On each side of a clamp's fixed centre plate, a link swings through about 62°, and takes a pull of 17 kN once the clamp is closed; this sleeve is its journal. Distances are from the plate's face. The link's eye is 19 mm in bore and 10 mm thick, and should run with its inner face 7.25 mm out. A bolt with a shoulder of 14.95 mm diameter and 46 mm length passes through both sleeves and the 11.5 mm plate. Its nut must clamp the sleeves firmly, while the links stay free. Grease is packed in at assembly, and the place is dusty. Two go into every clamp, 3,000 a year.

Clamping comes first. Two sleeves of 17.4 mm and the 11.5 mm plate add up to 46.3, which is 0.3 more than the bolt's shoulder, so the nut tightens on the sleeves and they stand still against the plate.

A flange 23 mm across and 7.1 mm thick spaces the link from the plate. The journal beyond it is 10.3 mm long, so the 10 mm eye keeps 0.3 mm of side play. Its diameter of 18.95 gives 0.05 of running play, and leaves a wall of 2 mm round the 15 mm bore.

Two grooves, 1.5 mm wide and 0.3 deep, hold grease; the one beside the flange also lets the grinding wheel run out. About 7 mm of journal then carries the 17 kN, at roughly 130 MPa. The sleeve is therefore 100Cr6, turned, hardened through and ground.

The part in build123d (millimetres):

```python
"""Pivot sleeve."""

from build123d import *

PLAY = 0.05  # running fits
SIDE_PLAY = 0.3  # of the link on its sleeve
FINE_EDGE = 0.3
PLATE_T = 11.5
BOSS_T = 10
LINK_GAP = 26  # between the side links
PIVOT_D, SIDE_EYE_D = 15, 19  # the sleeve's bore, for the bolt's shoulder; the bore of the link's eye
SLEEVE_D, SLEEVE_FLANGE = 23, (LINK_GAP - PLATE_T - SIDE_PLAY) / 2
SLEEVE_L = SLEEVE_FLANGE + BOSS_T + SIDE_PLAY  # two sleeves and the plate outreach the bolt's shoulder, so that the nut clamps both sleeves to the plate
GREASE_W, GREASE_DEPTH = 1.5, 0.3  # grooves in the journal, packed at assembly
BORE = 63
UP = (Align.CENTER, Align.CENTER, Align.MIN)


def turned(profile):
    """Revolves a list of (diameter, z) about z."""
    with BuildPart() as body:
        with BuildSketch(Plane.XZ):
            Polygon(*[(d / 2, z) for d, z in profile], align=None)
        revolve(axis=Axis.Z)
    return body.part


def groove(root_d, z, width, outer_d=BORE + 2):
    return turned([(root_d, z), (outer_d, z), (outer_d, z + width), (root_d, z + width)])


JOURNAL_D = SIDE_EYE_D - PLAY
SLEEVE_GROOVES = [(JOURNAL_D - 2 * GREASE_DEPTH, z, GREASE_W) for z in (SLEEVE_FLANGE, (SLEEVE_FLANGE + SLEEVE_L - GREASE_W) / 2)]  # the first is the grinding undercut

with BuildPart() as sleeve:
    Cylinder(SLEEVE_D / 2, SLEEVE_FLANGE, align=UP)
    Cylinder(JOURNAL_D / 2, SLEEVE_L, align=UP)
    Hole(PIVOT_D / 2)
    ends = sleeve.edges().filter_by(GeomType.CIRCLE).group_by(Axis.Z)
    chamfer(ends[0] + ends[-1], FINE_EDGE)
    for sizes in SLEEVE_GROOVES:
        add(groove(*sizes), mode=Mode.SUBTRACT)

result = sleeve.part
```
